Through this door in the sloping tail of a garden robot the owner takes out a battery 76 mm wide and 60 mm high, without tools; it lives in sun and rain, shows the body's colour and continues the body's surface. Measured from its hinge axis, which lies across the machine, the opening runs from 108 mm below to 21 mm above, is 184 mm wide at the sill and flares by 7° a side, and the battery's middle is 44 mm below. The body holds the outer ends of two 5 x 50 mm hinge pins, 112 mm either side of the middle; at the sill it has a finger notch 36 mm wide with a 2.5 mm thick back wall, 26 mm behind the axis, that a catch can hook over, and the door must swing up by 74° with its top edge passing under the body.

Colour and sunlight point to ASA, moulded in body colour with a 2.5 mm wall. The outside follows the body, with a 0.5 mm seam, which is 0.8 mm at the slanted top edge, and a shallow hollow in its face.

Four lugs stand inside, 68 and 90 mm either side of the middle. Each pair grips one pin at two places 22 mm apart, so the pin stays square while its end reaches out to the body. The lugs are 4 mm wide at their tips and widen toward the wall, and their 4.92 mm holes hold the 5 mm pins by a press fit. A solid lug would be about 4.5 mm thick where it meets the 2.5 mm wall, 1.8 times its thickness where about 0.6 is usual, and would leave a sink mark in the visible face. So a slot, cored from the front down to the wall, parts each lug into two cheeks, which are about 1.1 mm thick at the pin and 1.5 mm, 0.6 of the wall, where they meet it. The four cheeks of a pair grip their pin over 4.5 mm in all. A web behind the pin, no thicker than the cheeks, ties the two of each lug, which would otherwise bend aside as the pin is pressed in. The top edge slants by 30°, so that it can swing down under the body as the door rises.

The catch is part of the moulding: a thin tongue, 11 to 13 mm wide, with a 1.15 mm barb that rides over the notch's back wall. A finger in the notch lifts it, and a lip on each side of the tongue gives the fingers a hold. The barb needs no slide, as the mould opens rearward, and only the hinge holes need side pins.

The part in CadQuery (millimetres):

```python
"""Hatch. x points forward, y left and z up, from the ground under the middle of the machine's rear axle; the hinge axis lies at x = -124, z = 219."""

import math
import cadquery as cq

DRAFT = 1.0  # degrees, on moulded walls
SHUT_OFF = 3.0  # degrees, where the halves of a mould shut on each other
CORNER = 1.5
SEAM = 0.5  # between outer panels
PRESS = 0.08  # what a moulded seat is under the pin, rod or nut that is pressed into it, and a plastic bush over its seat
FOOT_Z = 100
SHELL_STATIONS = [
    (389, 0, 3, 135, 353, 0), (382, 58, 3, 135, 347, 43), (360, 109, 3, 140, 328, 79), (325, 140, 3, 152, 295, 98),
    (270, 154, 3, 168, 246, 108), (190, 155, 3, 184, 175, 114), (100, 151, 3, 200, 100, 113), (0, 148, 4, 214, 10, 106),
    (-80, 145, 5, 224, -50, 97), (-127, 137, 5, 227, -78, 85), (-149, 108, 6, 227, -91, 62), (-159, 58, 6, 226, -98, 32), (-163, 0, 6, 226, -100, 0)]
SHOULDER_BLEND, SHOULDER_CROWN = 4, 1.5
HATCH_WALL, HATCH_SILL_Z, HATCH_HALF, HATCH_FLARE, HATCH_R = 2.5, 111, 92, 7, 22
HATCH_TOP, HATCH_BEVEL = (-115, 240), 30  # its top seam as x, z, and the slant that lets it swing under the shell
HATCH_PIVOT = (-124, 219)
HATCH_PIN = (5, 50)
HATCH_LUG_Y = (68, 90)
DISH_X, DISH_R, DISH_TOP, DISH_FOOT, DISH_SHALLOW_Z = -153, 520, (89, 226), (76, 129), 185
NOTCH_W = 36
NOTCH_X = -150
HATCH_LIP_Z = 108
TONGUE_W, BARB_H = 12, 1.15
DECK_CROWN = (-37, 247.5, 990)


def tan(degrees):
    return math.tan(math.radians(degrees))


def rounded(x, points, radius, count=4):
    """A flat outline at x, given as y, z, with its lowest corners rounded."""
    face = cq.Face.makeFromWires(cq.Wire.makePolygon([cq.Vector(x, y, z) for y, z in points], close=True))
    return face.fillet2D(radius, sorted(face.Vertices(), key=lambda v: v.Z)[:count]).outerWire()


def spacing(points):
    steps = [0.0]
    for a, b in zip(points, points[1:]):
        steps.append(steps[-1] + (cq.Vector(b) - cq.Vector(a)).Length)
    return steps


def ring(half, steps):
    """The closed curve through points round the left side, from nose to tail, and their mirror images."""
    return cq.Wire.assembleEdges([
        cq.Edge.makeSpline(
            [cq.Vector(x, side * y, z) for x, y, z in half],
            tangents=[cq.Vector(0, side, 0), cq.Vector(0, -side, 0)], parameters=steps, scale=False)
        for side in (1, -1)])


def outward(half):
    """The level outward direction at each of those points."""
    steps = spacing(half)
    curve = cq.Edge.makeSpline(
        [cq.Vector(x, y, 0) for x, y in half],
        tangents=[cq.Vector(0, 1, 0), cq.Vector(0, -1, 0)], parameters=steps, scale=False)
    return [curve.tangentAt(step, mode="parameter").cross(cq.Vector(0, 0, 1)) for step in steps]


def crown_z(shape, x, y=0.0):
    return shape[1] - shape[2] + math.sqrt(shape[2] ** 2 - (x - shape[0]) ** 2 - y * y)


def sunk(profile, wall):
    """A profile, given as reach and height and running from the foot up and inward, moved into the piece by one wall."""
    profile = [cq.Vector(reach, height, 0) for reach, height in profile]
    ways = [(b - a).normalized() for a, b in zip(profile, profile[1:])]
    ways = [ways[0], *ways, ways[-1]]
    return [p + cq.Vector(-(a + b).y, (a + b).x, 0) * (wall / (1 + a.dot(b))) for p, a, b in zip(profile, ways, ways[1:])]


def knee(a, b, c, size):
    """Three points that round the corner b between a and c."""
    first, last = b + (a - b).normalized() * size, b + (c - b).normalized() * size
    return [first, (first + last) * 0.25 + b * 0.5, last]


def skin(wires, bands):
    """The solid whose bands run through those wires; its first and last wire are flat."""
    faces = [cq.Face.makeFromWires(wires[0]), cq.Face.makeFromWires(wires[-1])]
    for a, b in zip(bands, bands[1:]):
        band = cq.Solid.makeLoft(wires[a:b + 1], b - a == 1)
        faces += [face for face in band.Faces() if face.geomType() != "PLANE"]
    return cq.Solid.makeSolid(cq.Shell.makeShell(faces)).fix()


def tray(y0, y1, z0, z1, corner, root, tip, draft=DRAFT):
    """A block along x with round corners that has these sizes at its tip and is wider at its root."""
    wires = []
    for x in (root, tip):
        grow = abs(tip - x) * tan(draft)
        points = [(y0 - grow, z0 - grow), (y1 + grow, z0 - grow), (y1 + grow, z1 + grow), (y0 - grow, z1 + grow)]
        wires.append(rounded(x, points, corner + grow))
    return cq.Workplane(obj=cq.Solid.makeLoft(wires, True))


def rib(y, z, wide, high, root, tip, draft=0.6):
    """A straight rib along x about y, z that is so wide and high at its tip."""
    grow = 2 * abs(tip - root) * tan(draft)
    return (
        cq.Workplane("YZ", origin=(tip, y, z))
        .rect(wide, high)
        .workplane(offset=root - tip)
        .rect(wide + grow, high + grow)
        .loft(ruled=True)
    )


def inside_edges(body, above):
    """The edges in which two faces of a body meet in a sharp inside corner, and whose middles lie above a height."""
    shape, found = body.val(), []
    for edge in shape.Edges():
        faces = edge.ancestors(shape, "Face").Faces()
        if len(faces) != 2 or edge.Length() <= 0.05:
            continue
        middle = edge.positionAt(0.5)
        if middle.z <= above:
            continue
        a, b = [face.normalAt(middle) for face in faces]
        if a.cross(b).Length > 0.7 and shape.isInside(middle + (a - b) * 0.01):
            found.append(edge)
    return found


FOOT = [s[:2] for s in SHELL_STATIONS]


def hull(wall=0.0):
    """The body between the wheel arches: leaning wall, rounded shoulder, crowned top. With wall: the room inside."""
    columns = []
    for (x, y, lean, high, deck_x, deck_y), way in zip(SHELL_STATIONS, outward(FOOT)):
        foot, shoulder = [cq.Vector(x, y, z) - way * (tan(lean) * (z - FOOT_Z)) for z in (20 - wall, high)]
        edge = cq.Vector(deck_x, deck_y, crown_z(DECK_CROWN, deck_x, deck_y))
        beyond = edge + (edge - shoulder).normalized() * 8 - cq.Vector(0, 0, 0.8)
        middle = (shoulder + beyond) * 0.5 + cq.Vector(0, 0, SHOULDER_CROWN)
        points = [foot, *knee(foot, shoulder, middle, SHOULDER_BLEND), middle, beyond]
        moved = sunk([(p.dot(way), p.z) for p in points], wall)
        points = [p + way * (q.x - p.dot(way)) + cq.Vector(0, 0, q.y - p.z) for p, q in zip(points, moved)]
        columns.append([
            (points[0].x, points[0].y, foot.z),
            *[p.toTuple() for p in points[1:]],
            (120 + (beyond.x - 120) / 2, beyond.y / 2, 270 + wall)])
    return cq.Workplane(obj=skin([ring(row, spacing(FOOT)) for row in zip(*columns)], (0, 1, 3, 5, 6)))


def hatch_way(shrink=0.0):
    """The opening in the tail, less a seam."""
    wires = []
    for x, grow in ((-98, -shrink), (-210, 1.2 - shrink)):
        low, half = HATCH_SILL_Z - grow + 0.6, HATCH_HALF + grow
        wide = half + tan(HATCH_FLARE) * (300 - low)
        wires.append(rounded(x, [(-wide, 300), (-half, low), (half, low), (wide, 300)], HATCH_R + grow, 2))
    slant = cq.Vector(tan(HATCH_BEVEL), 0, 1).normalized()
    top = cq.Vector(HATCH_TOP[0], 0, HATCH_TOP[1]) - slant * (1.6 * shrink)
    below = cq.Workplane(cq.Plane(top, (0, 1, 0), slant)).rect(1800, 1800).extrude(-900)
    return cq.Workplane(obj=cq.Solid.makeLoft(wires, True)).intersect(below)


def dish(wall=0.0):
    """The hollow in the hatch."""
    def rim(x, grow):
        corners = [(DISH_TOP[0] + grow, DISH_TOP[1] + grow), (DISH_FOOT[0] + grow, DISH_FOOT[1] - grow)]
        return rounded(x, [(-y, z) for y, z in corners] + corners[::-1], 14 + grow)
    floor = cq.Solid.makeCylinder(DISH_R - wall, 200, cq.Vector(DISH_X + DISH_R, 0, 80), cq.Vector(0.02, 0, 1))
    return (
        cq.Workplane(obj=cq.Solid.makeLoft([rim(-132, wall * 1.2 - 12), rim(-166, wall * 1.2 + 12)], True))
        .cut(cq.Workplane(obj=floor))
        .faces("%CYLINDER").edges().fillet(CORNER + wall)
    )


TONGUE_Z = HATCH_SILL_Z + 0.3


def lug(pivot, y, thick, radius, reach, flare=4):
    """A hinge lug about a pivot (x, z), drawn from there back into its wall, and wider at its root."""
    x, z = pivot
    root = radius + reach * tan(flare)
    slab = (
        cq.Workplane("XZ", origin=(x, y, z))
        .moveTo(0, -radius)
        .lineTo(-reach, -root)
        .lineTo(-reach, root)
        .lineTo(0, radius)
        .threePointArc((radius, 0), (0, -radius))
        .close()
        .extrude(thick, both=True)
    )
    return slab.intersect(rib(y, z, thick, 40, x - reach, x + radius + 1))


def hatch_lug(y):
    """A lug that leaves no sink mark: two thin cheeks, and a web behind the pin that ties them."""
    x, z = HATCH_PIVOT
    web = rib(y, z, 3, 1, x - 26, x)
    return web.union(lug(HATCH_PIVOT, y - 1.5, 1, 5, 26)).union(lug(HATCH_PIVOT, y + 1.5, 1, 5, 26))


def tongue_wedge():
    """The latch's tongue in plan: it widens toward its root."""
    low, high = 60, TONGUE_Z + 3
    return rib(0, (low + high) / 2, TONGUE_W - 1, high - low, -200, NOTCH_X + 9, SHUT_OFF)


body = hull()
hatch = body.intersect(hatch_way(SEAM)).cut(dish())

# a lip for the fingers
lip = tray(TONGUE_W / 2 + 1.5, NOTCH_W / 2 - 1, HATCH_LIP_Z, HATCH_SILL_Z + 3, 1, -170, -156)
hatch = hatch.union(lip.mirror("XZ", union=True).intersect(body))
hatch = hatch.cut(hull(HATCH_WALL).cut(dish(HATCH_WALL)))

# the corner behind the hollow's rim is rounded up to where the hollow runs out
upper = cq.Workplane("XY", origin=(-100, 0, DISH_SHALLOW_Z)).box(200, 300, 75, centered=(True, True, False))
head = hatch.intersect(upper)
hatch = hatch.cut(upper)
hatch = hatch.newObject(inside_edges(hatch, HATCH_SILL_Z + 5)).fillet(CORNER)
hatch = hatch.union(head)

lugs = hatch_lug(HATCH_LUG_Y[0]).union(hatch_lug(HATCH_LUG_Y[1])).mirror("XZ", union=True)
hatch = hatch.union(lugs.intersect(hull(1.2).cut(dish(1.2))))
pin = (
    cq.Workplane("XZ", origin=(HATCH_PIVOT[0], 0, HATCH_PIVOT[1]))
    .circle((HATCH_PIN[0] - PRESS) / 2)
    .extrude(HATCH_LUG_Y[1] + 4, both=True)
)
hatch = hatch.cut(pin)

# the latch: a tongue whose barb rides over the back of the finger notch; a finger in the notch lifts it
barb = [(NOTCH_X + 2.8, TONGUE_Z), (NOTCH_X + 2.8, TONGUE_Z - BARB_H), (NOTCH_X + 4.4, TONGUE_Z - BARB_H), (NOTCH_X + 8, TONGUE_Z + 0.4)]
tongue = (
    cq.Workplane("XZ")
    .polyline([(-160.5, TONGUE_Z), *barb, (NOTCH_X + 8, TONGUE_Z + 0.95), (-160.5, TONGUE_Z + 1.15)])
    .close()
    .extrude(TONGUE_W, both=True)
    .intersect(tongue_wedge())
)
hatch = hatch.union(tongue)

result = hatch
```
